This is the lower half of a vane drive that turns a small gripper. Datum: the joint face, on the shaft's axis; everything lies below it.

The upper half mirrors the chamber, which is 24 in diameter and 12.5 high in all, at up to 0.7 MPa. The shaft's 5 × 8 × 2.5 bearing ends 11.75 down. Four M3 screws come from above on a 16.5 radius, reaching 4 deep. Four more M3 heads hang below the joint at (±17.25, ±10.75) and are driven from underneath. Two 3 mm dowels at (11.5, 16) and (−11.5, −17) enter by 3, and two 2 mm dowels at (±3.1, −8.2) stand in the chamber's floor.

On the underside the machine needs a 37 mm boss, 2 high, and M4 threads on a 34 square. A 30.4 mm cap snaps in there. Two 7 mm switches enter from the front at x ±10, as near as possible to a magnet circling 18.7 down. Width at most 46; 1,500 a year.

With work on top, underside and front, and 1,500 a year, I mill it from 6061 flat bar in three set-ups and anodise it.

The chamber half is 6.25 deep with a 1.5 round at the floor, which a rubber lip can follow. Its mouth flares by 0.08 to lead the rubber in. The joint is one flat face. A groove from 26.1 to 28.7, 0.8 deep, takes a 1 mm O-ring, and the land inside it closes the chamber's wall. At 0.7 MPa the halves part with at most 0.7 × 647 = 453 N, or 113 N a screw.

The switch holes run 10.5 down. That leaves 0.75 of chamber floor above them and 0.7 to the cap's seat below. The hanging screw heads get recesses of 3.2 radius, open through the underside and flared to the sides. Beneath, a 30.6 seat with a 31.8 groove holds the cap.

The part in CadQuery (millimetres):

```python
"""Vane housing."""

import math

import cadquery as cq

PITCH = {1.6: 0.35, 2.5: 0.45, 3: 0.5, 4: 0.7, 5: 0.8}
RUN_OUT = 2  # pitches of drilled hole beyond a blind thread
MOUTH, SMALL_MOUTH = 0.25, 0.1  # countersink at a thread's mouth; where the walls are thin
REAM_SHORT = 0.5  # a reamer stops so far before the end of its hole
EDGE = 0.3  # edge break and lead-in
END_FLOAT = 0.1  # of the vane shaft in its bearings, so that no screw preloads them
BOSS_D, BOSS_H, BOSS_EDGE = 37, 2, 0.5  # 37 h9 locating boss on the underside
MOUNT_M = 4
MOUNT_DEPTH = 6
MOUNT_PITCH = 34
FRONT = -21
UNIT_X = 17.25
UNIT_Y = 10.75
UNIT_PIN = (3, 20)
UNIT_PIN_HOLES = [(11.5, 16), (-11.5, -17)]
UNIT_PIN_LOW = 3
UNIT_W = 40
UNIT_BACK = 20
UNIT_CORNER = 2
HOUSING_H = 15.5
CHAMBER_D, CHAMBER_H, CHAMBER_R = 24, 12.5, 1.5
CHAMBER_FLARE, CHAMBER_FLARE_R = 0.08, 4  # lead-in of each half, 0.8 long; lip and stopper seal fill it
JOINT_GROOVE_D = (26.1, 28.7)
JOINT_GROOVE_H = 0.8
SMALL_BEARING, COLLAR_Z, SHAFT_HOLE_D = (5, 8, 2.5), 9.25, 6.8  # MR85
SMALL_SEAT_Z = COLLAR_Z + SMALL_BEARING[2] + END_FLOAT / 2
JOIN_M = 3
JOIN_R = 16.5
JOIN_THREAD = 5
RECESS_R, RECESS_MOUTH, RECESS_FLARE = 3.2, 9.4, 1.6
SWITCH_D, SWITCH_X, SWITCH_Z, SWITCH_DEPTH = 7, 10, -10.5, 26
SWITCH_GROOVE_D, SWITCH_GROOVE_W, SWITCH_GROOVE_IN = 7.6, 0.8, 0.8
CAP_SEAT_D, CAP_SEAT_H, CAP_GROOVE_D, CAP_GROOVE_W = 30.6, 2.8, 31.8, 1.5
DIVIDER_PIN = (2, 16)
DIVIDER_PIN_X = 3.1
DIVIDER_PIN_Y = -8.2
DIVIDER_PIN_DEPTH = 2
SIDES = (-1, 1)
MOUNT_HOLES = [(i * MOUNT_PITCH / 2, j * MOUNT_PITCH / 2) for i in SIDES for j in SIDES]
JOIN_HOLES = [(JOIN_R, 0), (0, JOIN_R), (-JOIN_R, 0), (0, -JOIN_R)]
DIVIDER_HOLES = [(i * DIVIDER_PIN_X, DIVIDER_PIN_Y) for i in SIDES]


def tapped(body, plane, points, m, depth, run_out=RUN_OUT, lead=MOUTH):
    """A thread at its major diameter, over the rest of its core hole."""
    return (
        body.copyWorkplane(plane)
        .pushPoints(points)
        .hole(m - PITCH[m], depth + run_out * PITCH[m])
        .pushPoints(points)
        .cskHole(m, m + 2 * lead, 90, depth)
    )


def unit_block():
    """A block from the front to the back, with chamfered corners."""
    return (
        cq.Workplane("XY")
        .moveTo(0, (FRONT + UNIT_BACK) / 2)
        .rect(UNIT_W, UNIT_BACK - FRONT)
        .extrude(-HOUSING_H)
        .edges("|Z")
        .chamfer(UNIT_CORNER)
        .faces("|Z")
        .edges()
        .chamfer(EDGE)
    )


def chamber():
    """The vane chamber with the bore for shaft seals and bearings."""
    wall, floor = CHAMBER_D / 2, -CHAMBER_H / 2
    seat = SMALL_BEARING[1] / 2
    flare_x = wall + CHAMBER_FLARE - CHAMBER_FLARE_R
    angle = math.acos((wall - flare_x) / CHAMBER_FLARE_R)
    middle, low = [
        (flare_x + CHAMBER_FLARE_R * math.cos(a), -CHAMBER_FLARE_R * math.sin(a)) for a in (angle / 2, angle)
    ]
    return (
        cq.Workplane("XZ")
        .lineTo(wall + CHAMBER_FLARE, 0)
        .threePointArc(middle, low)
        .lineTo(wall, floor + CHAMBER_R)
        .tangentArcPoint((-CHAMBER_R, -CHAMBER_R))
        .lineTo(seat + EDGE, floor)
        .lineTo(seat, floor - EDGE)
        .lineTo(seat, -SMALL_SEAT_Z)
        .lineTo(SHAFT_HOLE_D / 2, -SMALL_SEAT_Z)
        .lineTo(SHAFT_HOLE_D / 2, end)
        .lineTo(0, end)
        .close()
        .revolve(360, (0, 0, 0), (0, 1, 0))
    )


def screw_recesses():
    """Room for the heads of the four unit screws, flared toward the sides."""
    side, knee = UNIT_W / 2, UNIT_W / 2 - RECESS_FLARE
    return (
        cq.Workplane("XY")
        .moveTo(UNIT_X, -RECESS_R)
        .lineTo(knee, -RECESS_R)
        .lineTo(side, -RECESS_MOUTH / 2)
        .lineTo(side + 1, -RECESS_MOUTH / 2)
        .lineTo(side + 1, RECESS_MOUTH / 2)
        .lineTo(side, RECESS_MOUTH / 2)
        .lineTo(knee, RECESS_R)
        .lineTo(UNIT_X, RECESS_R)
        .threePointArc((UNIT_X - RECESS_R, 0), (UNIT_X, -RECESS_R))
        .close()
        .extrude(end)
        .translate((0, UNIT_Y, 0))
        .mirror("XZ", union=True)
        .mirror("YZ", union=True)
    )


def cap_seat():
    """The cap's seat with its lead-in and snap groove."""
    seat, groove = CAP_SEAT_D / 2, CAP_GROOVE_D / 2
    top = end + CAP_SEAT_H
    return (
        cq.Workplane("XZ")
        .polyline([
            (0, end),
            (seat + EDGE, end),
            (seat, end + EDGE),
            (seat, top - CAP_GROOVE_W),
            (groove, top - CAP_GROOVE_W),
            (groove, top),
            (0, top),
        ])
        .close()
        .revolve(360, (0, 0, 0), (0, 1, 0))
    )


end = -HOUSING_H - BOSS_H
boss = (
    cq.Workplane("XY", origin=(0, 0, -HOUSING_H))
    .circle(BOSS_D / 2)
    .extrude(-BOSS_H)
    .faces("<Z")
    .edges()
    .chamfer(BOSS_EDGE)
)
inner, outer = JOINT_GROOVE_D
joint_groove = cq.Workplane("XY").circle(outer / 2).circle(inner / 2).extrude(-JOINT_GROOVE_H)
housing = unit_block().union(boss).cut(screw_recesses()).cut(chamber()).cut(joint_groove)

top = cq.Workplane("XY")
housing = (
    housing.copyWorkplane(top)
    .pushPoints(UNIT_PIN_HOLES)
    .cskHole(UNIT_PIN[0], UNIT_PIN[0] + 2 * EDGE, 90, UNIT_PIN_LOW + REAM_SHORT)
)
housing = tapped(housing, top, JOIN_HOLES, JOIN_M, JOIN_THREAD, lead=SMALL_MOUTH)
housing = (
    housing.copyWorkplane(cq.Workplane("XY", origin=(0, 0, -CHAMBER_H / 2)))
    .pushPoints(DIVIDER_HOLES)
    .hole(DIVIDER_PIN[0], DIVIDER_PIN_DEPTH + REAM_SHORT)
)

# underside: the cap's seat and snap groove, and the mounting threads
housing = housing.cut(cap_seat())
underside = cq.Workplane("YX", origin=(0, 0, -HOUSING_H))
housing = tapped(housing, underside, MOUNT_HOLES, MOUNT_M, MOUNT_DEPTH)

# holes for the swing switches, with a groove for the clip of their cases
switches = [(side * SWITCH_X, 0) for side in SIDES]
housing = (
    housing.copyWorkplane(cq.Workplane("XZ", origin=(0, FRONT, SWITCH_Z)))
    .pushPoints(switches)
    .hole(SWITCH_D, SWITCH_DEPTH)
    .copyWorkplane(cq.Workplane("XZ", origin=(0, FRONT + SWITCH_GROOVE_IN, SWITCH_Z)))
    .pushPoints(switches)
    .hole(SWITCH_GROOVE_D, SWITCH_GROOVE_W)
)

result = housing
```
